In a flow controller's solenoid valve, this part separates the gas from the coil and houses the moving plunger. Heights are from the top face of the controller's body.

- Body: M18 x 1 hole, tapped 6.5 mm deep; an O-ring 20 x 1.5 seals on the face round it.
- Plunger: magnetic, 7.7 mm across, needing 0.15 mm clearance a side. Its 9.5 mm collar has its top at +2.3 when shut and must be stopped after 0.5 mm of lift.
- Flat springs that carry the plunger: a stack 14.5 mm across and 6.5 mm long, pressed in from below, its top at +1. The springs flex inside 12.5 mm diameter.
- Magnetic core: 9.6 mm across with a 7.96 mm spigot, welded on at +20.
- Coil parts: bores from 9.7 mm, standing at +4.

The housing is 27 mm wide inside. Hold 30 bar of dry gas. We make 240 a year.

The wall between coil and plunger must hold gas but carry no flux, or the field would bypass the plunger. Austenitic 316L is non-magnetic and welds well to the core.

The tube is 9.6 mm outside and 8 mm inside. Its 0.8 mm wall keeps the magnetic gap small, and at 30 bar sees only 3 x 8 / 1.6 = 15 MPa.

Below is a 26 mm flange, 4 mm thick, with a 1.15 mm deep groove that squeezes the O-ring by 23%. Pressure out to the groove's edge lifts with 3 x 437 = 1,310 N. The thinnest ring, at the thread's undercut, has 49 mm² and bears 27 MPa.

Inside, a 14.5 mm bore seats the springs at +1. A 12.5 mm recess gives them room to flex, and its floor at +2.8 stops the collar after 0.5 mm.

Thread, seal face, spring seat and bore are turned in one chucking, so the plunger hangs central. Groove and two flats, 22 mm apart for a spanner, are milled.

CAD program (build123d, mm):

```python
"""Pole tube. Non-magnetic: it keeps the gas from the coil, centres the crown springs and stops the plunger's collar.
The top face of the controller's body, from which the brief gives its heights, is at z = 30 here; z points up, toward the coil."""

from build123d import *

SIDES = (-1, 1)
MFC_W = 30
CAVITY_Z = 22
POLE_THREAD = 18
POLE_FLANGE, POLE_FLATS, POLE_SPIGOT, POLE_SEAT, POLE_ROOM = 26, (22, 2), 5.5, 14.5, 12.5
POLE_D, POLE_BORE, POLE_WELD_Z = 9.6, 8, 50
POLE_WELD = 0.5  # groove of the seam between tube and core, which is dressed flush
POLE_GROOVE = (23.6, 19.4, 1.15)  # for O-ring 20 x 1.5
PLUNGER_Z = (31, 46)
PLUNGER_LIFT = 0.5
COLLAR_Z = (31.5, 32.3)
COIL_Z = (34, 60)


def boss(d, z0, z1, mode=Mode.ADD):
    with Locations((0, 0, (z0 + z1) / 2)):
        Cylinder(d / 2, abs(z1 - z0), mode=mode)


def bore(d, z0, z1):
    boss(d, z0, z1, Mode.SUBTRACT)


def taper(d0, d1, z0, z1, mode=Mode.ADD):
    with Locations((0, 0, (z0 + z1) / 2)):
        Cone(*(d0 / 2, d1 / 2)[::1 if z1 > z0 else -1], abs(z1 - z0), mode=mode)


def thread(d, pitch, z0, z1, relief=0):
    """An outside thread, with its lead chamfer at z1 and, against a shoulder at z0, a relief groove."""
    sense, lead = 1 if z1 > z0 else -1, round(0.65 * pitch, 1)
    if relief:
        boss(d - 2 * lead - 0.1, z0, z0 + sense * relief)
    boss(d, z0 + sense * relief, z1 - sense * lead)
    taper(d, d - 2 * lead, z1 - sense * lead, z1)


def block(length, width, z0, z1, mode=Mode.ADD):
    with Locations((0, 0, (z0 + z1) / 2)):
        Box(length, width, abs(z1 - z0), mode=mode)


def pocket(length, width, z0, z1):
    block(length, width, z0, z1, Mode.SUBTRACT)


def make_ring(outside, inside, height):
    with BuildPart() as ring:
        boss(outside, 0, height)
        bore(inside, 0, height)
    return ring.part


flats, flats_h = POLE_FLATS
with BuildPart() as pole:
    thread(POLE_THREAD, 1, MFC_W, MFC_W - POLE_SPIGOT, relief=1.2)
    boss(POLE_FLANGE, MFC_W, COIL_Z[0])
    boss(POLE_D, MFC_W, POLE_WELD_Z)
    chamfer(pole.edges().group_by(Axis.Z)[-1], POLE_WELD)
    with Locations((0, 0, MFC_W)):
        add(make_ring(*POLE_GROOVE), mode=Mode.SUBTRACT)
    with Locations(*[(0, s * POLE_FLANGE / 2) for s in SIDES]):  # spanner flats
        pocket(POLE_FLANGE, POLE_FLANGE - flats, COIL_Z[0] - flats_h, COIL_Z[0])
    bore(POLE_SEAT, CAVITY_Z, PLUNGER_Z[0])
    bore(POLE_ROOM, CAVITY_Z, COLLAR_Z[1] + PLUNGER_LIFT)
    bore(POLE_BORE, CAVITY_Z, POLE_WELD_Z)

result = pole.part
```
